- Carries and turns one drive wheel of a tow robot; overhung, no outer support.
- Positions along the axle, from the inner bearing's inner end:
  - 6204 bearings, 20 mm bore, at 0–14 and 30–44
  - loose spacer ring 44–56.3
  - sprocket 56.3–81.3, chain at 59
  - wheel hub 81.3–108, tyre's middle at 92
- Sprocket and hub have 20 mm bores with 6 mm keyways. A washer with an M8 screw clamps the row from outside.
- 32 N m rated, 60 peak. At rated torque: chain pull 1,240 N; at the tyre 535 N up and 430 N along.
- Starts, stops and kerb knocks all day.
- 400 a year.

Bending is worst at the outer bearing's middle, at 37. The tyre gives 535 x 55 = 29 N m upright; chain and traction give 1,240 x 22 + 430 x 55 = 51 N m level. Together that is 59 N m, or 75 MPa in a 20 mm shaft. C45 takes this with room for knocks.

The axle is turned from bar. A 26 mm collar sets the bearings apart and locates both. Their seats are 20.01 mm, ground in one holding, with small reliefs so that the rings sit against the collar. Beyond 44 the diameter drops to 19.98, and spacer, sprocket and wheel slide on by hand.

One 45 mm keyway serves sprocket and hub, so the torque passes between them through a single key. The axle is 107 mm long and ends 1 mm inside the hub, so the washer clamps the row and not the shaft's end.

The model, in CadQuery:

```python
"""Drive axle."""

import cadquery as cq

RELIEF_W, RELIEF_DEPTH = 2, 0.3  # where a ground diameter meets its shoulder
PLATE_IN, PLATE_T = 80, 10
PLATE_OUT = PLATE_IN + PLATE_T
BEARING_BORE = 20
BEARING_W = 14
HOUSING_FLANGE_T = 8
HOUSING_LIP = 4
HOUSING_L = 54
COLLAR_D = 26
COLLAR_L = 16
HOUSING_Z = PLATE_OUT + HOUSING_FLANGE_T - HOUSING_L
BEARING_ZS = (HOUSING_Z + HOUSING_LIP, HOUSING_Z + HOUSING_LIP + BEARING_W + COLLAR_L)
HUB_END = 156
AXLE_L, AXLE_THREAD = HUB_END - 1 - BEARING_ZS[0], 18
AXLE_SEAT, AXLE_NECK = 20.01, 19.98  # k5 for the bearings; a slip fit for spacer, sprocket and wheel
KEY_W, KEY_L, KEY_DEPTH, KEY_Z = 6, 45, 3.5, 130  # DIN 6885 A
PITCH = {3: 0.5, 4: 0.7, 5: 0.8, 6: 1, 8: 1.25, 10: 1.5}


def half_section(*points):
    """A turned piece's section, as (diameter, z)."""
    return cq.Workplane("XZ").polyline([(d / 2, z) for d, z in points]).close()


def blind_hole(d, depth, core, deep):
    """A reamed or tapped hole from z = 0 down, with its drill's run-out."""
    return half_section(
        (0, 0), (d, 0), (d, -depth), (core, -depth), (core, -deep), (0, -deep - 0.3 * core)
    ).revolve(360, (0, 0), (0, 1))


def tapped_hole(d, depth):
    return blind_hole(d, depth, d - PITCH[d], depth + 3 * PITCH[d])


def relief(d, shoulder, side):
    """The groove on one side of a shoulder, as points of a section that runs upward."""
    edge, floor = shoulder + side * RELIEF_W, d - 2 * RELIEF_DEPTH
    return [(d, edge), (floor, edge), (floor, shoulder)][::-side]


AXLE_SEAT_END = 2 * BEARING_W + COLLAR_L

axle = half_section(
    (0, 0),
    (AXLE_SEAT - 2, 0),
    (AXLE_SEAT, 1),
    *relief(AXLE_SEAT, BEARING_W, -1),
    (COLLAR_D, BEARING_W),
    (COLLAR_D, BEARING_W + COLLAR_L),
    *relief(AXLE_SEAT, BEARING_W + COLLAR_L, 1),
    (AXLE_SEAT, AXLE_SEAT_END),
    (AXLE_NECK, AXLE_SEAT_END),
    (AXLE_NECK, AXLE_L - 1),
    (AXLE_NECK - 2, AXLE_L),
    (0, AXLE_L),
).revolve(360, (0, 0), (0, 1))

axle = axle.cut(tapped_hole(8, AXLE_THREAD).translate((0, 0, AXLE_L)))

keyway = (
    cq.Workplane("YZ")
    .workplane(offset=BEARING_BORE / 2 - KEY_DEPTH)
    .center(0, KEY_Z - BEARING_ZS[0])
    .slot2D(KEY_L, KEY_W, 90)
    .extrude(KEY_W)
)

result = axle.cut(keyway)
```
